- Driven by a mating gear, this piece swings the second finger of a small gripper as the mirror image of the first.
- Heights are from the fixed base's upper face, z = 0; positions are from the axle.
- Axle: a fixed steel barrel, 6 mm in diameter, ending at z = 5.4. A fixed 12 mm washer is clamped on that end. A bowed spring washer, 10 mm across and 0.4 mm high as fitted, lies on the base and pushes up with 3 N.
- Driving gear 26 mm away: module 1, 25 teeth, 20°, shift 0.45, tip diameter 28.2 mm, with a tooth on its own arm's centre line.
- Finger pin 31 mm out: 4 mm steel barrel, upper end at z = 4.4, turning with this piece. The finger bears from below at z = 0.4.
- Beside the arm, at the same height, a 7.6 mm wide link comes within 8.6 mm, centre to centre.
- Loads: about 30 N on the axle, 22 N at the pin. Swing 83°, no oil in the bearings.
- Needed: 300 a year.

The axle's washer sits 1 mm higher than the end of the finger's pin. So the wheel and arm are 4 mm thick, and a hub 11.6 mm across rises another 1 mm. Only the hub rubs on the washer, and the spring below takes up the end play.

The hub also lengthens the bore to 5 mm, of which 4.4 mm bears between the lead-ins. At 30 N the pressure is 30 / (6 × 4.4) = 1.1 MPa, low enough for PETG to run dry on steel without a bush. The bore is reamed to 6.03 mm for the axle, and the pin's seat to 3.97 mm so that the barrel stays put. One jig does both, which keeps the 31 mm true.

It is printed flat, hub up, with the tooth flanks left as they come. A tooth gap lies on the arm's centre line, half a pitch off the driving gear, so that the arms mirror. At 7.6 mm wide the arm passes the link with 1 mm to spare.

The part in CadQuery (millimetres):

```python
"""Idler crank. z = 0 is the wheel's underside, 0.4 above the base's upper face."""

import math
import cadquery as cq

THROW = 31  # between the eyes of a crank or a link
RUNNING = 0.03  # a reamed bore over its barrel
TIGHT = 0.03  # a reamed seat under its barrel
LEAD_IN = 0.3  # at both ends of the two bores
MODULE = 1
TEETH = 25
PRESSURE_ANGLE = 20
SHIFT = 0.45  # leaves 0.18 of backlash, for printed flanks on axes that can't be adjusted
TIP_D = 28.2  # a contact ratio of 1.3, and 1.2 with the axes 0.15 further apart
DEDENDUM = 1.4  # modules; leaves 0.35 under the other wheel's tips
TIP_ROUND = 0.15  # height of a tooth's rounded tip
ROOT_ROUND = 0.5  # depth of the rounded root
CRANK_T = 4
ARM_W = 7.6
HUB_D = 11.6
HUB_H = 1
SLEEVE_NUTS = {3: (4, 6, 2), 4: (6, 8, 2.5)}  # barrel (h8), head, key
PIN_D, AXLE_D = SLEEVE_NUTS[3][0], SLEEVE_NUTS[4][0]
PIVOT_SEAT = PIN_D - TIGHT
IDLER_BORE = AXLE_D + RUNNING


def polar(radius, degrees):
    angle = math.radians(degrees)
    return (radius * math.cos(angle), radius * math.sin(angle))


def mouths(body, *diameters):
    """The rims of the bores of these diameters."""
    return body.edges("%CIRCLE").filter(lambda edge: any(abs(2 * edge.radius() - d) < 1e-6 for d in diameters))


def wheel_outline(phase):
    """An involute wheel; phase: pitches from the arm, along -y, to a tooth."""
    alpha = math.radians(PRESSURE_ANGLE)
    pitch_r = MODULE * TEETH / 2
    base_r = pitch_r * math.cos(alpha)
    root_r = pitch_r + MODULE * (SHIFT - DEDENDUM)
    foot_r, shoulder_r = root_r + ROOT_ROUND, TIP_D / 2 - TIP_ROUND
    flank = []
    for k in range(5):
        radius = foot_r + (shoulder_r - foot_r) * k / 4
        roll = math.acos(base_r / radius)
        half = (math.pi / 2 + 2 * SHIFT * math.tan(alpha)) / TEETH + math.tan(alpha) - alpha - math.tan(roll) + roll
        flank.append((radius, math.degrees(half)))
    pitch = 360 / TEETH
    outline = cq.Workplane("XY").moveTo(*polar(foot_r, phase * pitch - 90 - flank[0][1]))
    for tooth in range(TEETH):
        middle = (tooth + phase) * pitch - 90
        rising = [polar(radius, middle - half) for radius, half in flank]
        falling = [polar(radius, middle + half) for radius, half in reversed(flank)]
        outline = (
            outline.spline(rising[1:], includeCurrent=True)
            .threePointArc(polar(TIP_D / 2, middle), falling[0])
            .spline(falling[1:], includeCurrent=True)
            .threePointArc(polar(root_r, middle + pitch / 2), polar(foot_r, middle + pitch - flank[0][1]))
        )
    return outline.close()


arm = cq.Workplane("XY").center(0, -THROW / 2).slot2D(THROW + ARM_W, ARM_W, 90).extrude(CRANK_T)
hub = cq.Workplane("XY").workplane(offset=CRANK_T).circle(HUB_D / 2).extrude(HUB_H)

crank = (
    wheel_outline(0.5)
    .extrude(CRANK_T)
    .union(arm)
    .union(hub)
    .faces(">Z")
    .workplane(origin=(0, 0, 0))
    .hole(IDLER_BORE)
    .pushPoints([(0, -THROW)])
    .hole(PIVOT_SEAT)
)

result = mouths(crank, IDLER_BORE, PIVOT_SEAT).chamfer(LEAD_IN)
```
